We need a carrier for two circuit boards, an earth stud and a cable clamp inside the foot of a robot arm. It stands on a steel face, z = 0, with two M5 threads 7.5 mm deep at x = ±25, y = 40. The casting's floor closes the room at z = 174.

The cable bundle runs along the z axis, at x = y = 0, and must be gripped at z = 118. The clamp is bought: 22 mm from its base to the bundle's centre, two M4 screws 22 mm apart, threads in its cap. The boards measure 42 × 56 and 50 × 76 mm, with holes 4 mm in from their edges, on pressed-in 8 mm standoffs. They must stay clear of the moving bundle.

Allow for a 20 N tug at the clamp. Dry, up to 60 °C; 800 a year.

The clamp's height settles the layout: a flat leg 22 mm from the axis puts the bundle exactly on it. I bend one L from 2 mm DC01, laser-cut and zinc-plated, with the foot turned away from the axis so that the M5 screws are reachable.

The boards go on the leg's outer face, so the steel stands between them and the bundle. Side by side they take 98 mm, hence a leg 100 mm wide and 106 high. The clamp has to grip above them, so a 34 mm tongue carries on to 126 mm. Its screws enter from the boards' side, through plain 4.5 mm holes, into the threads in the clamp's cap.

All standoffs and the earth stud press into 4.2 mm holes, cut in the same laser run. A 20 N tug at 118 mm bends the leg's root with 20 × 118 / (100 × 2² / 6) = 35 MPa, which mild sheet bears easily.

The model, in CadQuery:

```python
"""Base bracket."""

import cadquery as cq

CLEARANCE = {4: 4.5}
SHEET = 2
CARD, BASE_CARD, CARD_INSET = (42, 56), (50, 76), 4
CLAMP_PITCH = 22

off, width, foot, leg = 22, 100, 50, 106
hole = 5.5
screws = [(-25, 40), (25, 40)]
clamp = (0, 118)
cards = [(CARD, (28, 62)), (BASE_CARD, (-24, 64))]
earth = (28, 98)
tongue = (CLAMP_PITCH + 12, clamp[1] + 8)  # it carries the clamp clear of the cards


def corners(width, height, centre=(0, 0)):
    return [(centre[0] + i * width / 2, centre[1] + j * height / 2) for i, j in ((-1, -1), (1, -1), (1, 1), (-1, 1))]


def card_points(size, centre=(0, 0)):
    return corners(size[0] - 2 * CARD_INSET, size[1] - 2 * CARD_INSET, centre)


def leg_plane():
    """The leg's face toward the axis; its second axis is z."""
    return cq.Workplane("XZ", origin=(0, off, 0))


bracket = (
    cq.Workplane("YZ")
    .polyline([(off, 0), (foot, 0), (foot, SHEET), (off + SHEET, SHEET), (off + SHEET, leg), (off, leg)])
    .close()
    .extrude(width / 2, both=True)
    .edges(cq.selectors.NearestToPointSelector((0, off + SHEET, SHEET)))
    .fillet(SHEET)
    .edges(cq.selectors.NearestToPointSelector((0, off, 0)))
    .fillet(2 * SHEET)
)

bracket = bracket.union(
    leg_plane()
    .center(0, leg)
    .rect(tongue[0], 2 * (tongue[1] - leg))
    .extrude(-SHEET)
    .edges("|Y")
    .fillet(4)
)

foot_holes = cq.Workplane("XY").pushPoints(screws).circle(hole / 2).extrude(SHEET)

standoff_points = [p for size, centre in cards for p in card_points(size, centre)] + [earth]
standoff_holes = leg_plane().pushPoints(standoff_points).circle(4.2 / 2).extrude(-SHEET)

# the clamp's screws go through the leg first, and into its cap
clamp_points = [(clamp[0] + side * CLAMP_PITCH / 2, clamp[1]) for side in (-1, 1)]
clamp_holes = leg_plane().pushPoints(clamp_points).circle(CLEARANCE[4] / 2).extrude(-SHEET)

result = bracket.cut(foot_holes).cut(standoff_holes).cut(clamp_holes)
```
